A toy spider is steered by infrared light from any side. Its receiver is inside the body, and this piece lets the light in. Datum: floor z 0, centre line, y toward the tail, in mm.

- The shell's skin at (y 40.4, z 26.5) slopes down about 30° to the tail. It has a round flat there, 6.2 across and 0.3 under the skin, and an upright hole 4.0 wide.
- The receiver's domed lens, 3 across, stands upright under the hole. The dome's centre is at z 23.7 and its top at 25.2. Nothing may touch it.
- It has to go in from outside, as the last step on the shell.
- It should look like part of the animal and hide the electronics.
- No more than 3 proud of the skin.
- Yearly need: 200,000.

Light must pass and sight must not, so I take polycarbonate dyed to pass only infrared, moulded in one piece.

Light comes from all round, so the outside is a dome, 3.6 mm across at its foot and rising 1.4 above the skin, rather than a flat pane. The window is frosted, to scatter light from low at the side down to the lens too. It stands on a thin skirt 6 mm across that lies on the shell's flat. The skirt covers the hole and gives an area for glue.

The skin slopes but the hole and lens are upright. The stem is therefore upright too, 3.8 mm across, and leaves the skirt at a slant. It leads the light down to the lens. Its end is hollowed to a sphere of 1.8 mm radius about the dome's centre, which cups the lens with 0.3 mm of air all round.

The stem must leave its mould freely, so it narrows toward its end by 0.6° a side, from 3.8 mm across at the skirt to 3.74 at the end. If it widened by as much, as the shell's hole does, it would have an undercut of 0.03 mm on its longest side. At its widest it clears the hole by 0.1 mm all round.

The model, in build123d:

```python
"""Receiver window. A dome on a skirt, which gathers light from all round; its stem leads it down to the receiver's lens, which it cups."""

import math
from build123d import *

DRAFT = 0.6  # degrees, on the stem
SEAM_DRAFT = 2  # degrees, where the shells meet
PLAY = 0.1  # how far the stem runs into the skirt, and how far the skirt's top falls toward its edge
SEAM = 13
ABDOMEN = (((3.5, 0, SEAM, SEAM), (11, 11.5, 24.1, 4.6), (19, 16, 28.9, 2.1), (28, 17.5, 30, 1.5), (37, 16, 28.1, 2.7), (44, 11.6, 23.8, 5.6), (49.5, 0, SEAM, SEAM)), (2, 2.5))
WINDOW_Y, WINDOW_D, WINDOW_RISE, WINDOW_SKIRT_D, WINDOW_SKIRT = 40.4, 3.8, 1.4, 6, 0.5  # a dome on a low skirt
WINDOW_SEAT, WINDOW_SLOPE, LENS_GAP = 0.3, 55, 0.3  # its facet under the skin; its steepest side, in degrees; air round the receiver's lens
BOARD_Z, BOARD_THICK = 20.4, 0.8
BOARD_TOP = BOARD_Z + BOARD_THICK
LENS_D = 3
LENS_TOP = 4
LENS = (0, WINDOW_Y, BOARD_TOP + LENS_TOP - LENS_D / 2)


def girth(rows, y, wall=0):
    """Half width, height over the seam and depth under it at y; with wall, those of the room inside."""
    if wall:
        steps = [math.pi * k / 16 for k in range(17)]
        return [min(girth(rows, y + wall * math.cos(t))[i] - wall * math.sin(t) for t in steps) for i in range(3)]
    shares = [math.prod((y - other[0]) / (row[0] - other[0]) for other in rows if other is not row) for row in rows]
    squares = [(half**2, (top - SEAM) ** 2, (SEAM - bottom) ** 2) for _, half, top, bottom in rows]
    return [math.sqrt(max(sum(share * square[i] for share, square in zip(shares, squares)), 0)) for i in range(3)]


def rim(half, high, fullness, angle):
    """x and height on a cross section, angle degrees round from the left seam."""
    c, s = math.cos(math.radians(angle)), abs(math.sin(math.radians(angle)))
    r = (abs(c) ** fullness + s**fullness) ** (-1 / fullness)
    return (half - high * r * s * math.tan(math.radians(SEAM_DRAFT))) * r * c, high * r * s


def skin_point(dome, y, angle):
    rows, fullness = dome
    x, rise = rim(*girth(rows, y)[:2], fullness[0], angle)
    return Vector(x, y, SEAM + rise)


def skin_plane(dome, y, angle):
    """Tangent to the upper skin: x runs toward the tail, z points out."""
    along = skin_point(dome, y + 0.05, angle) - skin_point(dome, y - 0.05, angle)
    around = skin_point(dome, y, angle + 1) - skin_point(dome, y, angle - 1)
    return Plane(skin_point(dome, y, angle), x_dir=along, z_dir=along.cross(around))


def window_plane():
    return skin_plane(ABDOMEN, WINDOW_Y, 90)


def taper(foot, tip):
    return abs(tip - foot) * math.tan(math.radians(DRAFT))


def boss(at, d, foot, tip):
    """A drafted post or hole, d across at its tip."""
    with BuildPart() as post:
        with Locations(Plane((*at, foot), z_dir=(0, 0, tip - foot))):
            Cone(d / 2 + taper(foot, tip), d / 2, abs(tip - foot), align=(Align.CENTER, Align.CENTER, Align.MIN))
    return post.part


def window_plug():
    """The window's upright stem. It narrows downward, so that it leaves its mould."""
    at = window_plane().origin
    return boss((at.X, at.Y), WINDOW_D - 0.1, at.Z + WINDOW_D, at.Z - WINDOW_D)


plane, slope = window_plane(), math.radians(WINDOW_SLOPE)
ball = ((WINDOW_D / 2) ** 2 + WINDOW_RISE**2) / (2 * WINDOW_RISE)
brow = [(ball * math.sin(turn), WINDOW_RISE - ball * (1 - math.cos(turn))) for turn in (0, slope / 2, slope)]
foot = WINDOW_SKIRT - WINDOW_SEAT + PLAY
skirt = [(brow[2][0] + (brow[2][1] - foot) / math.tan(slope), foot), (WINDOW_SKIRT_D / 2 - WINDOW_SKIRT / math.tan(slope), foot - PLAY), (WINDOW_SKIRT_D / 2, -WINDOW_SEAT)]
with BuildPart() as stem:
    add(window_plug())
    split(bisect_by=plane.offset(-WINDOW_SEAT + PLAY), keep=Keep.BOTTOM)
    split(bisect_by=Plane.XY.offset(LENS[2] + 0.35 * LENS_D), keep=Keep.TOP)
with BuildPart() as window:
    with BuildSketch(Plane(plane.origin, x_dir=(1, 0, 0), z_dir=Vector(1, 0, 0).cross(plane.z_dir))):
        with BuildLine():
            ThreePointArc(*brow)
            Polyline(brow[2], *skirt, (0, -WINDOW_SEAT), brow[0])
        make_face()
    revolve(axis=Axis(plane.origin, plane.z_dir))
    add(stem.part)
    with Locations(LENS):
        Sphere(LENS_D / 2 + LENS_GAP, rotation=(0, 90, 0), mode=Mode.SUBTRACT)

result = window.part
```
